- Job: anchors the foot of a linear actuator to the base of a wheeled patient lifter.
- Datum: the actuator's foot pin, 10 mm in diameter, lying crosswise 100 mm above the floor.
- The actuator's foot is a fork with a slot 6.85 mm wide. The slot ends 22 mm from the pin along the actuator.
- The actuator rises toward the front, at 66 to 73 degrees from the floor, and pushes with up to 6 kN.
- Two cross ribs of 3 mm steel face each other, 25 mm ahead of the pin and 37 mm behind it. They reach from 70 to 25.5 mm below it.
- A 3 mm steel deck lies on the ribs, its top 22.5 mm below the pin. It is open between the ribs at the middle.
- A plastic cover on the deck has a 9 mm slot, which ends 64 mm behind the pin.
- Wet floors, disinfectant.
- 400 a year.

The fork decides the thickness: 6.35 mm plate leaves 0.25 mm a side in its slot. At 6 kN the pin bears on 10 × 6.35 mm with 94 MPa, which S355 carries easily.

The outline is one laser cut with no bends. Its lower part fills the 62 mm between the ribs, so both upright edges can be welded over the ribs' height.

The push acts down and to the rear. Its level part, 6 kN × cos 66° = 2.4 kN, acts 22.5 mm above the deck and tries to tip the plate backward. A tail therefore runs 18 mm past the rear rib and stands on the deck, where it is welded too, but only across its end, with a 3 mm fillet. The slot in the plastic cover leaves 6 mm behind the tail but just 1.3 mm a side, and a bead there would hold the cover off the deck. The tail's top slopes from 14 mm above the cover at the rear rib to 2 mm at its end.

The top is rounded close round the pin. That leaves 10 mm of steel over the hole and stays clear of the end of the fork's slot. The hole is reamed after welding, and white paint protects the rest.

CAD program (build123d, mm):

```python
"""Gusset, in side view: X to the rear, Y up from the floor, Z through the plate from its right face. The foot pin is at (178, 100)."""

import math
from build123d import *

PLATE_HEAVY = 6.35
PLATE = 3.04
FORMED_WALL = 2.5
EYE_BORE = 10
LOWER_FOOT = (178, 100)  # on the base
FOOT_TOP = 80
GUSSET_TAIL = 236
DECK_TOP = FOOT_TOP - FORMED_WALL
RIB_XS = (150, 215, 305, 390)
RIB_BOTTOM = 30


def sin(degrees):
    return math.sin(math.radians(degrees))


def tan(degrees):
    return math.tan(math.radians(degrees))


def face_up(edges):
    face = Face(Wire(edges))
    return face if face.normal_at().Z > 0 else -face


def rounded(corners):
    """A face from corners (x, y) or (x, y, radius)."""
    points, turns, edges = [Vector(*c[:2]) for c in corners], [], []
    for k, (p, c) in enumerate(zip(points, corners)):
        r = c[2] if len(c) > 2 else 0
        a, b = (points[k - 1] - p).normalized(), (points[(k + 1) % len(points)] - p).normalized()
        half = a.get_angle(b) / 2
        turns.append((p + a * r / tan(half), p + (a + b).normalized() * (r / sin(half) - r), p + b * r / tan(half)) if r else (p, p, p))
    for before, turn in zip(turns[-1:] + turns, turns):
        edges += [Edge.make_line(before[2], turn[0])] + ([Edge.make_three_point_arc(*turn)] if turn[0] != turn[2] else [])
    return face_up(edges)


x, z = LOWER_FOOT
front, rear = RIB_XS[0] + PLATE, RIB_XS[1]
with BuildPart() as part:
    with BuildSketch():
        add(rounded([(front, RIB_BOTTOM + 2), (rear, RIB_BOTTOM + 2), (rear, DECK_TOP), (GUSSET_TAIL, DECK_TOP), (GUSSET_TAIL, FOOT_TOP + 2), (x + 6, z + 18, 16), (front, z + 8, 10)]))
        with Locations(LOWER_FOOT):
            Circle(EYE_BORE / 2, mode=Mode.SUBTRACT)
    extrude(amount=PLATE_HEAVY)

result = part.part
```
